This is the main case piece of a waterproof servo. Zero is the upper seam, and the lower seam is at -21.5. It passes a 42 × 20.5 mm opening. x is from mid-length, axes on the centreline.

- x = -9.6: above, a bearing 5 × 11 × 3 from 1.3; below, a sensor 11.5 × 9 × 4 with its face at -3.4, pilot Ø3.57, peg Ø1.5 at x = -13.9 and M1.6 screws at y ±6.2. A Ø3.4 coupler on the sensor's shaft turns up through the bearing into the output gear.
- x = 0.9: pin seat Ø4.02 × 2.55, top at -0.25; wheel Ø15.3 from -0.2 to 1.0.
- x = 9.6: motor Ø16 × 15, face at -3.4, M1.6 screws at y ±5.2; its pinion Ø3.2 reaches 1.2 and meets that wheel. Over it, a bush Ø4.02 × 2.2, top at 5.25, inside a turning bell of 6.6 bore.
- Board 0.8 thick, underside at -20.7.
- Lead boot neck 7.1 × 3.5 at -18, shaft end.
- M2 screws on 35.5 × 15; M1.6 from above at (-3.1, ±7.7); 1 mm gasket cords at both seams.

It must shed 2 W while the servo holds its load and 7 W while it moves it, a third of the time: 3.7 W on average.

Everything is placed from this piece, and it is the motor's radiator, so it is milled from 6061-T6 and anodised.

A 3 mm deck parts the gears from the motor and sensor. A stand with a 4.985 mm journal carries the bearing; a flat on the stand's foot clears the wheel.

The bush has to sit above the motor pinion, so a 6.2 mm post rises round the pinion and holds the bush in its top. A window 1.7 mm high lets the wheel in to the pinion.

The motor's bore is 16.04 mm, close enough to take its heat. Six grooves round each end, 1.5 wide and 0.6 deep, add surface and leave about 1.4 mm beside the bore.

The upper gasket lies in a groove 0.76 deep, and metal pads at both ends limit the cord's squeeze to 0.24. The lower seam face is flat. The board lies 0.1 mm under a ledge, and the boot's port goes through a thick, flat end wall.

CAD program (build123d, mm):

```python
"""Middle body."""

import math
from collections import namedtuple
from build123d import *

CASE_L, CASE_W, CASE_R = 40.5, 20, 2
BODY_H = 21.5
GROOVE_W, GROOVE_PITCH, GROOVE_DEPTH, GROOVE_RUNOUT_R = 1.5, 2.5, 0.6, 5
GROOVE_ENDS = (10.6, 7.8, 14.75, 14.75, 7.8, 10.6)  # from the middle of the side, lowest groove first
GROOVE_Z = [-BODY_H / 2 + (k - (len(GROOVE_ENDS) - 1) / 2) * GROOVE_PITCH for k in range(len(GROOVE_ENDS))]
LEAD_IN = 0.2
BACKLASH = 0.015
MOTOR_BACKLASH = 0.045  # the first wheel's teeth leave room for the motor's play in its bore
Teeth = namedtuple("Teeth", "module count shift topped thinned", defaults=[0, BACKLASH])  # topped: turned off the tips, in modules, so that they keep a land
MOTOR_PINION, WHEEL_1 = Teeth(0.3, 8, 0.5, 0.15), Teeth(0.3, 50, -0.5, 0.05, MOTOR_BACKLASH)
PINION_3, OUTPUT_WHEEL = Teeth(0.5, 10, 0.4, 0.15), Teeth(0.5, 32, -0.4)
OUT_X = -9.6
CENTRE_X = OUT_X + OUTPUT_WHEEL.module * (OUTPUT_WHEEL.count + PINION_3.count) / 2
MOTOR_X = CENTRE_X + WHEEL_1.module * (WHEEL_1.count + MOTOR_PINION.count) / 2
SLIP = 0.015
END_PLAY = 0.05
WHEEL_GAP = 0.25
BUSH_D, BUSH_L, PIN_SEAT_L, BUSH_PROUD = 4, 2.2, 2.55, 0.15  # the longer one guides the foot of the centre pin
SEAM_GAP, SEAM_GAP_L = 0.4, 30  # the slot along each side, between the pads
ROOM, ROOM_R, LIP_PLAY = 8.5, 3, 0.02  # half width and corner radius of the eight-sided room
LIP_IN, LIP_OUT, PAD_IN = 7.6, ROOM - LIP_PLAY, 9.7  # half widths; the groove lies between lips and pads
GASKET_DEPTH = 0.76
LIP_H, LIP_FROM = 0.7, 9
DECK_Z, DECK_T = -SEAM_GAP, 3
UNDER_Z = DECK_Z - DECK_T
POST_D, POST_Z = 6.2, 5.1  # carries the second gear over the motor pinion
PINION_ROOM_D, PINION_ROOM_Z, WINDOW_H = 4.2, 1.5, 1.7
STAND_D, STAND_BORE, STAND_FLAT = 5.6, 3.6, 2.6  # carries the lower bearing; its flat clears the first wheel
GEAR_1_Z = DECK_Z + BUSH_PROUD + END_PLAY
PINION_1_L = 3
OUTPUT_Z = GEAR_1_Z + PINION_1_L + WHEEL_GAP
SEAT_DEPTH = BUSH_L - BUSH_PROUD
CENTRE_PIN_Z = DECK_Z + BUSH_PROUD - PIN_SEAT_L
WINDOW_X = CENTRE_X + 7.85
Bearing = namedtuple("Bearing", "bore outside width inner_land outer_land")
LOWER = Bearing(5, 11, 3, 6.8, 9.4)
LOWER_STAND_D = LOWER.bore - SLIP
HUB_H = 1.75
FLOAT = 0.1
HUB_Z = OUTPUT_Z - HUB_H
STAND_SHOULDER_Z = HUB_Z - FLOAT
STAND_Z = STAND_SHOULDER_Z + LOWER.width
CORNER_X, CORNER_Y = 35.5, 15
CORNERS = [(sx * CORNER_X / 2, sy * CORNER_Y / 2) for sx in (-1, 1) for sy in (-1, 1)]
CASE_CLEAR = 2.1
TOP_SCREW_X = -3.1
TOP_SCREW_Y = 7.7
TOP_SCREWS = [(TOP_SCREW_X, s * TOP_SCREW_Y) for s in (-1, 1)]
SMALL_SCREW = 1.6
SMALL_CLEAR = 1.7
TOP_THREAD = 4.8
TOP_HOLE = 5.6
TOP_SPOT_D = 2.4
UNIT_SINK_D = 3.4
UNIT_SINK_H = 1
MOTOR_BORE = 16.04
MOTOR_SCREW_Y = 5.2
POT_SCREW_Y = 6.2
POT_PEG_X = -4.3
POT_PEG_HOLE = 1.7
BAY, BAY_NARROW, BAY_STEP_X, BAY_END_X, BAY_R = 8, 6.2, -4.6, 0.5, 2.6  # room for sensor, wires and board parts
WALL_X = -15.8  # flat inside of the end wall, on which the boot's flange bears
BOARD_T = 0.8
BOARD_GAP = 0.1
BOARD_Z = -BODY_H + LIP_H + BOARD_GAP
BOARD_TOP_Z = BOARD_Z + BOARD_T
LEDGE_Z = BOARD_TOP_Z + BOARD_GAP
TRACK_ROOM = 0.5  # the ledge touches only the board's bare rim
BOOT_Z = -18
BOOT_W = 7.6
BOOT_H = 4
PORT_W = 6.8
PORT_H = 3.2
FLANGE_T = 1.2
BOOT_X = -CASE_L / 2 + GROOVE_DEPTH
NECK_L = WALL_X - BOOT_X
UP = (Align.CENTER, Align.CENTER, Align.MIN)
DOWN = (Align.CENTER, Align.CENTER, Align.MAX)


def level(z):
    return Plane.XY.offset(z)


def room_outline(half):
    """The eight-sided outline of the room inside, at a half width."""
    with BuildSketch() as outline:
        Rectangle(MOTOR_X - OUT_X + 2 * half, 2 * half)
        chamfer(outline.vertices(), half * (1 - math.tan(math.radians(22.5))))
        fillet(outline.vertices(), ROOM_R + half - ROOM)
    return outline.sketch


def walled_outline(half):
    """The room's outline under the deck, where the end wall is thick."""
    with BuildSketch() as outline:
        add(room_outline(half))
        with Locations((WALL_X, 0)):
            Rectangle(CASE_W, CASE_W, align=(Align.MAX, Align.CENTER), mode=Mode.SUBTRACT)
        fillet(outline.vertices().group_by(Axis.X)[0], BAY_R)
    return outline.sketch


def gasket_groove_outline():
    with BuildSketch() as outline:
        add(room_outline(PAD_IN))
        add(room_outline(LIP_OUT), mode=Mode.SUBTRACT)
    return outline.sketch


def pad_outline():
    """The metal at both ends of a seam, which limits the gasket's squeeze."""
    with BuildSketch() as outline:
        RectangleRounded(CASE_L, CASE_W, CASE_R)
        add(room_outline(PAD_IN), mode=Mode.SUBTRACT)
        Rectangle(SEAM_GAP_L, CASE_W, mode=Mode.SUBTRACT)
    return outline.sketch


def lip_outline():
    with BuildSketch() as outline:
        add(room_outline(LIP_OUT))
        add(room_outline(LIP_IN), mode=Mode.SUBTRACT)
        Rectangle(2 * LIP_FROM, CASE_W, mode=Mode.SUBTRACT)
    return outline.sketch


def groove_start(end):
    """Where a groove that runs out at `end` reaches its full depth."""
    return end + math.sqrt(GROOVE_DEPTH * (2 * GROOVE_RUNOUT_R - GROOVE_DEPTH))


def groove_outline(end):
    """One cooling groove round each end of the body."""
    x, y, start = CASE_L / 2 - GROOVE_DEPTH, CASE_W / 2 - GROOVE_DEPTH, groove_start(end)
    with BuildSketch() as outline:
        with BuildLine():
            RadiusArc((end, CASE_W / 2), (start, y), -GROOVE_RUNOUT_R)
            FilletPolyline((start, y), (x, y), (x, -y), (start, -y), radius=CASE_R - GROOVE_DEPTH)
            RadiusArc((start, -y), (end, -CASE_W / 2), -GROOVE_RUNOUT_R)
            Polyline((end, -CASE_W / 2), (end, -CASE_W), (CASE_L, -CASE_W), (CASE_L, CASE_W), (end, CASE_W), (end, CASE_W / 2))
        make_face()
        mirror(about=Plane.YZ)
    return outline.sketch


def bay_outline():
    """Room under the deck for the sensor and the tall parts of the board."""
    flat = BAY * math.tan(math.radians(22.5))
    side = [(WALL_X, OUT_X - WALL_X - BAY - flat), (OUT_X - flat, -BAY), (BAY_STEP_X - BAY + BAY_NARROW, -BAY), (BAY_STEP_X, -BAY_NARROW), (BAY_END_X, -BAY_NARROW)]
    with BuildSketch() as outline:
        Polygon(*side, *[(u, -v) for u, v in reversed(side)], align=None)
        fillet(outline.vertices(), BAY_R)
    return outline.sketch


def stand_outline():
    with BuildSketch() as outline:
        with Locations((OUT_X, 0)):
            Circle(STAND_D / 2)
        with Locations((OUT_X + STAND_FLAT, 0)):
            Rectangle(STAND_D, STAND_D, align=(Align.MIN, Align.CENTER), mode=Mode.SUBTRACT)
    return outline.sketch


with BuildPart() as part:
    with BuildSketch(level(-BODY_H)):
        RectangleRounded(CASE_L, CASE_W, CASE_R)
    extrude(amount=BODY_H + DECK_Z)
    extrude(level(DECK_Z) * pad_outline(), SEAM_GAP, dir=(0, 0, 1))
    extrude(level(DECK_Z) * lip_outline(), SEAM_GAP + LIP_H, dir=(0, 0, 1))
    extrude(gasket_groove_outline(), GASKET_DEPTH, dir=(0, 0, -1), mode=Mode.SUBTRACT)
    for z, end in zip(GROOVE_Z, GROOVE_ENDS):
        extrude(level(z) * groove_outline(end), GROOVE_W / 2, both=True, mode=Mode.SUBTRACT)
    # stand for the lower bearing and post for the second gear
    extrude(level(DECK_Z) * stand_outline(), STAND_SHOULDER_Z - DECK_Z, dir=(0, 0, 1))
    with Locations((OUT_X, 0, DECK_Z)):
        Cylinder(LOWER_STAND_D / 2, STAND_Z - DECK_Z, align=UP)
    chamfer(part.edges().group_by(Axis.Z)[-1], LEAD_IN)
    with Locations((MOTOR_X, 0, DECK_Z)):
        Cylinder(POST_D / 2, POST_Z - DECK_Z, align=UP)
    chamfer(part.edges().group_by(Axis.Z)[-1], LEAD_IN)
    with Locations((WINDOW_X, 0, DECK_Z)):
        Box(POST_D, 2 * POST_D, WINDOW_H, align=(Align.MAX, Align.CENTER, Align.MIN), mode=Mode.SUBTRACT)
    # board pocket, sensor bay and motor bore
    extrude(level(-BODY_H) * walled_outline(ROOM), BODY_H + LEDGE_Z, dir=(0, 0, 1), mode=Mode.SUBTRACT)
    chamfer(part.faces().sort_by(Axis.Z)[0].inner_wires()[0].edges(), LEAD_IN)
    extrude(level(LEDGE_Z) * walled_outline(LIP_IN), TRACK_ROOM, dir=(0, 0, 1), mode=Mode.SUBTRACT)
    extrude(level(LEDGE_Z) * bay_outline(), UNDER_Z - LEDGE_Z, mode=Mode.SUBTRACT)
    with Locations((MOTOR_X, 0, LEDGE_Z)):
        Cone(MOTOR_BORE / 2 + LEAD_IN, MOTOR_BORE / 2, LEAD_IN, align=UP, mode=Mode.SUBTRACT)
        Cylinder(MOTOR_BORE / 2, UNDER_Z - LEDGE_Z, align=UP, mode=Mode.SUBTRACT)
        Cylinder(PINION_ROOM_D / 2, PINION_ROOM_Z - LEDGE_Z, align=UP, mode=Mode.SUBTRACT)
    # holes in the deck
    with Locations((OUT_X + POT_PEG_X, 0, DECK_Z)):
        Cylinder(POT_PEG_HOLE / 2, DECK_T, align=DOWN, mode=Mode.SUBTRACT)
    with Locations((OUT_X, 0, UNDER_Z)):
        Cylinder(STAND_BORE / 2, STAND_Z - UNDER_Z, align=UP, mode=Mode.SUBTRACT)
    for x, z, depth in ((CENTRE_X, DECK_Z, DECK_Z - CENTRE_PIN_Z), (MOTOR_X, POST_Z, SEAT_DEPTH)):
        with Locations((x, 0, z)):
            Cone(BUSH_D / 2, BUSH_D / 2 + LEAD_IN, LEAD_IN, align=DOWN, mode=Mode.SUBTRACT)
            Cylinder(BUSH_D / 2, depth, align=DOWN, mode=Mode.SUBTRACT)
    with Locations(*[(MOTOR_X, s * MOTOR_SCREW_Y, DECK_Z) for s in (-1, 1)]):
        Cylinder(UNIT_SINK_D / 2, UNIT_SINK_H, align=DOWN, mode=Mode.SUBTRACT)
        Cylinder(SMALL_CLEAR / 2, DECK_T, align=DOWN, mode=Mode.SUBTRACT)
    with Locations(*[(OUT_X, s * POT_SCREW_Y, DECK_Z) for s in (-1, 1)]):
        Cylinder(SMALL_SCREW / 2, DECK_T, align=DOWN, mode=Mode.SUBTRACT)
    with Locations(*[(x, y, DECK_Z) for x, y in TOP_SCREWS]):
        Cylinder(TOP_SPOT_D / 2, GASKET_DEPTH - SEAM_GAP, align=DOWN, mode=Mode.SUBTRACT)
        Cylinder(SMALL_SCREW / 2, TOP_THREAD, align=DOWN, mode=Mode.SUBTRACT)
        Cylinder(0.4 * SMALL_SCREW, TOP_HOLE, align=DOWN, mode=Mode.SUBTRACT)
    with Locations(*CORNERS):
        Cylinder(CASE_CLEAR / 2, BODY_H, align=DOWN, mode=Mode.SUBTRACT)
    # seat and port for the lead's boot
    end = Plane.YZ.offset(BOOT_X).shift_origin((BOOT_X, 0, BOOT_Z))
    with BuildSketch(end):
        SlotOverall(BOOT_W + 2 * LEAD_IN, BOOT_H + 2 * LEAD_IN)
    extrude(amount=-GROOVE_DEPTH, mode=Mode.SUBTRACT)
    with BuildSketch(end):
        SlotOverall(PORT_W, PORT_H)
    extrude(amount=NECK_L + FLANGE_T, mode=Mode.SUBTRACT)

result = part.part
```
